This piece closes a servo's gearbox and carries the whole servo in its tray. Heights are from the servo's underside, y from mid-length; mm.
- Sits on a 20 x 40 body at z 23.8, whose 0.9 high lips have outer faces at x ±9.14 and y ±19.14. Four 2 mm screws come up at x ±7.5, y ±17.5, to z 29.2.
- Tray: cut-out 41 x 20.5, top face at z 26.5; Ø4.5 grommets at 49.4 x 9.6.
- Holds a Ø10 x 3 bearing at y 9.8, from z 34.7, under 131 N; a Ø6 shaft passes out.
- Holds two Ø3.5 x 1.6 bushes at y -1.2 and -10.2, from z 33.95. Seats true to 0.03.
- Clears a Ø17.3 wheel at y 9.8 (z 26.7 to 31.4); at y -1.2 a Ø15.4 wheel (to z 24.5) and a Ø14.9 wheel (to z 33.7); at y -10.2 a Ø14.5 wheel (z 24.8 to 26.2), with a Ø9.2 hub (to z 29.6) and a Ø4.3 pinion (to z 33.8) above it.
- Stops a Ø1.5 pin, radius 5.8 about the shaft, top at z 33.9, 95 degrees each side of +y, at 122 N.
- Takes a label of 15.2 x 9.8, 0.1 thick, sunk in the roof at y -7.3.
- Outdoors, -10 to 50 °C; 30,000 a year.

The wheel of 17.3 mm in a 20 mm body leaves room for walls of only 1.0 mm, so I mould this case in glass-filled nylon. Draft runs both ways from the underside of the tabs. The tabs are 2.3 mm thick, 54.8 mm overall, each with a low rib. Their holes open outward through 2.6 mm slots, so grommets push in from the end.

A ring holds the bearing and two bosses hold the bushes, tied by a rib under the roof. These seats and the four rebates for the body's lips are machined in one holding after moulding, because they set the gear centres.

Two posts stop the pin. Each hangs from the roof and joins the side wall, and the pin meets its face over 2.1 mm of height. How far 122 N dents the nylon there is to be tested. The screws reach 5.4 mm into 1.6 mm pilot holes and form their own thread there.

The part in CadQuery (millimetres):

```python
"""Top case. With stock: as it leaves the mould."""

import math
import cadquery as cq

CASE_W, CASE_L, CASE_H = 20, 40, 37
CORNER_R = 1.0
DRAFT = 0.5
WALL, INSIDE_R = 1.2, 0.4
SEAM_Z = 23.8  # upper seam
DECK_Z = 23  # the gear deck lies sunk in the rim of the body below
LIP_LEAD = 0.3
REGISTER_INSET = 0.85
REBATE_W, REBATE_H, SIDE_REBATE_L, END_REBATE_L = 2, 1.1, 28.8, 8.8
TAB_SPAN, TAB_W, TAB_T, TAB_Z, TAB_R = 54.8, 17.2, 2.3, 26.5, 0.8
MOUNT_ALONG, MOUNT_ACROSS, MOUNT_D, MOUNT_SLOT = 49.4, 9.6, 4.5, 2.6
TAB_RIB_W, TAB_RIB_L, TAB_RIB_H = 1.7, 3.8, 0.7
TOP_WALL = 1.0
ARCH = [(-CASE_L / 2, 33.0), (6, 36.2), (CASE_L / 2, 35.3)]  # y, z
ARCH_EDGE_R = 0.4
ROOF_W, ROOF_END_Y, ROOF_DRAFT, ROOF_STEP = 17.6, 18.4, 3, 0.3
CREST_Y, CREST_R, SLOPE_ANGLE = -14.2, 45, 47
WAVE_Y, WAVE_SWING, WAVE_PITCH = 0.4, 0.7, 8
LABEL_W = 15.2
LABEL_L = 9.8
LABEL_Y = -7.3
LABEL_R = 0.5
LABEL_MARGIN, LABEL_RECESS = 0.2, 0.2
BOSS_FOOT_D, BOSS_TOP_D, BOSS_STEP_D, BOSS_TOP_Z, BOSS_STEP_H = 14.6, 11.4, 10.4, 38.9, 0.2
SHAFT_HOLE_D = 6.3
SCREW_D = 2
SCREW_PITCH = 0.6
SCREW_X, SCREW_Y = 7.5, 17.5
SCREW_PILOT_D = 1.6
SCREW_PILOT_DEPTH = 6
POST_CORE_DEPTHS = 2, 4  # beyond the pilot holes, at the -y end and the +y end
TOP_POST_R = 1.75
SCREWS = [(sx * SCREW_X, sy * SCREW_Y) for sy in (-1, 1) for sx in (-1, 1)]


class Teeth:
    def __init__(self, module, count, shift, pressure_angle, backlash):
        self.module, self.count, self.shift = module, count, shift
        self.pressure_angle, self.backlash = pressure_angle, backlash


MOTOR_PINION, FIRST_WHEEL = Teeth(0.3, 10, 0.4, 20, 0.01), Teeth(0.3, 50, -0.4, 20, 0.04)  # 5 : 1 in the finest module that the hobber has
FINAL_PINION, OUTPUT_WHEEL = Teeth(0.5, 11, 0.2, 25, 0.015), Teeth(0.5, 33, -0.2, 25, 0.015)
OUTPUT_Y = 9.8
CENTRE_Y = OUTPUT_Y - OUTPUT_WHEEL.module * (OUTPUT_WHEEL.count + FINAL_PINION.count) / 2
MOTOR_Y = CENTRE_Y - FIRST_WHEEL.module * (FIRST_WHEEL.count + MOTOR_PINION.count) / 2  # axis of the bush at the -y end
BUSH_D = 3.5
BUSH_L = 1.6
BUSH_PROUD = 0.1
BUSH_PRESS = 0.04
BUSH_SEAT_D, BUSH_SEAT_L, BUSH_BOSS_D = BUSH_D - BUSH_PRESS, BUSH_L - BUSH_PROUD, 5.5
END_PLAY = 0.05
HUB_PROUD = 0.1
SMALL_FACE = 2.1
FINAL_FACE = 5.1
FIRST_FACE = 1.2
THIRD_FACE = 2
SMALL_HUB_L = FIRST_FACE + HUB_PROUD
FINAL_HUB_L = THIRD_FACE + HUB_PROUD
DECK_BUSH_Z = DECK_Z - BUSH_SEAT_L
GEAR_1_Z = DECK_BUSH_Z + BUSH_L + END_PLAY
GEAR_3_Z = GEAR_1_Z + SMALL_HUB_L + SMALL_FACE + END_PLAY
TOP_BUSH_Z = GEAR_3_Z + FINAL_FACE + FINAL_HUB_L + 3 * END_PLAY
BEARING_D = 10
BEARING_W = 3
BEARING_RELIEF_D, BEARING_RELIEF_H, BEARING_WALL = 8.6, 0.25, 1.2
UPPER_BEARING_Z = 34.7
TOP_SEAT_D = BEARING_D - 0.04
STOP_PIN_D = 1.5
STOP_PIN_R = 5.8
TRAVEL = 95  # to each side of neutral
STOP_POST_L, STOP_POST_WALL, STOP_POST_X, STOP_POST_Z = 3.6, 1.1, 5.2, 31.8
STOP_FACE_Y = OUTPUT_Y + STOP_PIN_R * math.cos(math.radians(TRAVEL)) - STOP_PIN_D / 2
RIB_T = 0.9


def lean(height, angle=DRAFT):
    """How far a drafted wall moves over a height."""
    return height * math.tan(math.radians(angle))


def turned(points, x=0.0, y=0.0, z=0.0):
    """A round piece about Z, from (diameter, z) corners."""
    section = cq.Workplane("XZ", origin=(x, y, z)).polyline([(d / 2, h) for d, h in points]).close()
    return section.revolve(360, (0, 0), (0, 1))


def rounded(width, length, r):
    """A rectangle with rounded corners."""
    return cq.Sketch().rect(width, length).vertices().fillet(r).reset()


def case_outline(inset=0.0):
    """Plan of the case."""
    return rounded(CASE_W - 2 * inset, CASE_L - 2 * inset, CORNER_R)


def room_outline(shrink=0.0):
    """Plan of the room that the four screw posts leave, its walls moved in by shrink."""
    inset, post_r = TOP_WALL + shrink, TOP_POST_R + shrink
    return (
        cq.Sketch()
        .rect(CASE_W - 2 * inset, CASE_L - 2 * inset)
        .push([(x + math.copysign(post_r, x), y + math.copysign(post_r, y)) for x, y in SCREWS])
        .rect(4 * post_r, 4 * post_r, mode="s")
        .reset()
        .vertices(cq.selectors.BoxSelector((-SCREW_X, -SCREW_Y, -1), (SCREW_X, SCREW_Y, 1)))
        .fillet(post_r)
        .reset()
        .vertices(">X or <X or >Y or <Y")
        .fillet(INSIDE_R - shrink)
        .reset()
    )


def bush_seat(stock, y):
    """A bush's seat with its lead-in, from its mouth upward."""
    bore, lead = BUSH_SEAT_D - 2 * stock, LIP_LEAD + stock
    points = [(0, 0), (bore + 2 * lead, 0), (bore, lead), (bore, BUSH_SEAT_L), (0, BUSH_SEAT_L)]
    return turned(points, y=y, z=TOP_BUSH_Z + BUSH_PROUD)


def under_arch(drop=0.0):
    """All that lies under the arched shoulder."""
    arch = [(y, z - drop) for y, z in ARCH]
    return (
        cq.Workplane("YZ")
        .moveTo(*arch[0])
        .threePointArc(arch[1], arch[2])
        .lineTo(arch[-1][0], 0)
        .lineTo(arch[0][0], 0)
        .close()
        .extrude(CASE_W, both=True)
    )


def roof_block(inset=0.0):
    """The flat roof with its curved slope toward the -y end; with an inset, the room under it."""
    top, depth = CASE_H + ROOF_STEP, 6
    if inset:
        top = CASE_H - inset
    crest_r = CREST_R - inset * math.tan(math.radians(45 - SLOPE_ANGLE / 2))
    slope = cq.Workplane(obj=cq.Solid.makeCone(
        crest_r + lean(depth + 1, SLOPE_ANGLE), crest_r - lean(1, SLOPE_ANGLE), depth + 2,
        cq.Vector(0, CREST_Y + CREST_R, CASE_H - inset - depth - 1)))
    plan = cq.Workplane(origin=(0, 0, top - depth)).placeSketch(case_outline(WALL / 2 + inset)).extrude(depth)
    flare = 2 * lean(depth, ROOF_DRAFT)
    return (
        cq.Workplane(origin=(0, ROOF_END_Y - inset - CASE_L / 2, top - depth))
        .rect(ROOF_W - 2 * inset + flare, CASE_L + flare)
        .extrude(depth, taper=ROOF_DRAFT)
        .intersect(slope)
        .intersect(plan)
    )


def gear_room():
    """The room inside the top case, before its bosses."""
    height = CASE_H - SEAM_Z
    walls = (
        cq.Workplane(origin=(0, 0, SEAM_Z))
        .placeSketch(room_outline(), room_outline(lean(height)).moved(cq.Location((0, 0, height))))
        .loft(ruled=True)
    )
    return walls.intersect(under_arch(WALL)).union(walls.intersect(roof_block(WALL)))


stock = 0.0

roof_z, ceiling_z = CASE_H + ROOF_STEP, CASE_H - WALL

# Walls, drafted both ways from the underside of the tabs, and the arched shoulder
case = (
    cq.Workplane(origin=(0, 0, TAB_Z))
    .placeSketch(case_outline())
    .extrude(CASE_H - TAB_Z, taper=DRAFT)
    .intersect(under_arch())
    .faces(">Z")
    .edges()
    .fillet(ARCH_EDGE_R)
)
case = case.union(cq.Workplane(origin=(0, 0, TAB_Z)).placeSketch(case_outline()).extrude(SEAM_Z - TAB_Z, taper=DRAFT))

# Roof with its wavy step and the label's recess
turns = [(k * WAVE_PITCH / 2, WAVE_Y - WAVE_SWING * (-1) ** k) for k in range(-3, 4)]
step = (
    cq.Workplane(origin=(0, 0, CASE_H))
    .spline(turns, tangents=[(1, 0)] * len(turns))
    .lineTo(turns[-1][0], -CASE_L)
    .lineTo(turns[0][0], -CASE_L)
    .close()
    .extrude(2 * ROOF_STEP)
)
label = (
    cq.Workplane(origin=(0, LABEL_Y, CASE_H))
    .placeSketch(rounded(LABEL_W + 2 * LABEL_MARGIN, LABEL_L + 2 * LABEL_MARGIN, LABEL_R + LABEL_MARGIN))
    .extrude(-LABEL_RECESS)
)
case = case.union(roof_block()).cut(step).cut(label)

# Stepped shaft boss
boss_step_z = BOSS_TOP_Z - BOSS_STEP_H
case = case.union(turned([(0, roof_z), (BOSS_FOOT_D, roof_z), (BOSS_TOP_D, boss_step_z), (BOSS_STEP_D, boss_step_z),
                          (BOSS_STEP_D - 2 * lean(BOSS_STEP_H, 20), BOSS_TOP_Z), (0, BOSS_TOP_Z)], y=OUTPUT_Y))

# Tabs with open slots, and a rib on each
tab_plan = (
    rounded(TAB_W, TAB_SPAN, TAB_R)
    .rarray(MOUNT_ACROSS, MOUNT_ALONG, 2, 2)
    .circle(MOUNT_D / 2, mode="s")
    .reset()
    .rarray(MOUNT_ACROSS, TAB_SPAN, 2, 2)
    .rect(MOUNT_SLOT, TAB_SPAN - MOUNT_ALONG, mode="s")
    .reset()
    .clean()
)
tabs = cq.Workplane(origin=(0, 0, TAB_Z)).placeSketch(tab_plan).extrude(TAB_T, taper=DRAFT)
tab_ribs = (
    cq.Workplane(origin=(0, 0, TAB_Z + TAB_T))
    .slot2D(CASE_L + 2 * TAB_RIB_L, TAB_RIB_W, 90)
    .extrude(TAB_RIB_H, taper=2 * ROOF_DRAFT)
)
case = case.union(tabs).union(tab_ribs)

case = case.cut(gear_room())

# Bearing ring, bush bosses and the rib that ties them
ring = (
    cq.Workplane(origin=(0, OUTPUT_Y, UPPER_BEARING_Z))
    .circle(BEARING_D / 2 + BEARING_WALL)
    .extrude(ceiling_z - UPPER_BEARING_Z)
)
rib = (
    cq.Workplane(origin=(0, (MOTOR_Y + OUTPUT_Y) / 2, UPPER_BEARING_Z))
    .rect(RIB_T, OUTPUT_Y - MOTOR_Y)
    .extrude(ceiling_z - UPPER_BEARING_Z)
)
case = case.union(ring.union(rib))
boss_h = ceiling_z - TOP_BUSH_Z
for y in (CENTRE_Y, MOTOR_Y):
    case = case.union(turned([(0, 0), (BUSH_BOSS_D, 0), (BUSH_BOSS_D + 2 * lean(boss_h, ROOF_DRAFT), boss_h), (0, boss_h)],
                             y=y, z=TOP_BUSH_Z + BUSH_PROUD))

# Two stop posts, boxed against the side walls
post_x1 = (CASE_W - TOP_WALL) / 2
core_x0, core_x1 = STOP_POST_X + STOP_POST_WALL, CASE_W / 2 - TOP_WALL / 2
posts = (
    cq.Workplane(origin=(0, STOP_FACE_Y - STOP_POST_L / 2, STOP_POST_Z))
    .pushPoints([(side * (STOP_POST_X + post_x1) / 2, 0) for side in (-1, 1)])
    .rect(post_x1 - STOP_POST_X, STOP_POST_L)
    .extrude(ceiling_z - STOP_POST_Z, taper=-DRAFT)
)
cores = (
    cq.Workplane(origin=(0, STOP_FACE_Y - STOP_POST_L / 2, STOP_POST_Z))
    .pushPoints([(side * (core_x0 + core_x1) / 2, 0) for side in (-1, 1)])
    .placeSketch(rounded(core_x1 - core_x0, STOP_POST_L - 2 * STOP_POST_WALL, INSIDE_R))
    .extrude(ceiling_z - STOP_POST_Z, taper=2 * DRAFT)
)
case = case.union(posts.cut(cores))

# Seats of the upper bearing and the bushes, pilot holes of the case screws
floor_z, seat_d, lead = UPPER_BEARING_Z + BEARING_W, TOP_SEAT_D - 2 * stock, LIP_LEAD + stock
seat = turned([(0, UPPER_BEARING_Z), (seat_d + 2 * lead, UPPER_BEARING_Z), (seat_d, UPPER_BEARING_Z + lead),
               (seat_d, floor_z), (BEARING_RELIEF_D, floor_z), (BEARING_RELIEF_D, floor_z + BEARING_RELIEF_H),
               (SHAFT_HOLE_D, floor_z + BEARING_RELIEF_H), (SHAFT_HOLE_D, BOSS_TOP_Z), (0, BOSS_TOP_Z)], y=OUTPUT_Y)
case = case.cut(seat)
for y in (CENTRE_Y, MOTOR_Y):
    case = case.cut(bush_seat(stock, y))
for y, depth in zip((-SCREW_Y, SCREW_Y), POST_CORE_DEPTHS):
    pilot = [(0, 0), (SCREW_D, 0), (SCREW_PILOT_D, SCREW_PITCH), (SCREW_PILOT_D, SCREW_PILOT_DEPTH),
             (SCREW_PILOT_D - 2 * lean(depth, ROOF_DRAFT), SCREW_PILOT_DEPTH + depth), (0, SCREW_PILOT_DEPTH + depth)]
    for x in (-SCREW_X, SCREW_X):
        case = case.cut(turned(pilot, x, y, SEAM_Z))

# Rebates for the lips of the body below
if not stock:
    rebate_x, rebate_y = [(size - 2 * REGISTER_INSET - REBATE_W) / 2 for size in (CASE_W, CASE_L)]
    side_rebates = (
        cq.Workplane(origin=(0, 0, SEAM_Z))
        .pushPoints([(-rebate_x, 0), (rebate_x, 0)])
        .slot2D(SIDE_REBATE_L + REBATE_W, REBATE_W, 90)
        .extrude(REBATE_H)
    )
    end_rebates = (
        cq.Workplane(origin=(0, 0, SEAM_Z))
        .pushPoints([(0, -rebate_y), (0, rebate_y)])
        .slot2D(END_REBATE_L + REBATE_W, REBATE_W)
        .extrude(REBATE_H)
    )
    case = case.cut(side_rebates).cut(end_rebates)

result = case
```
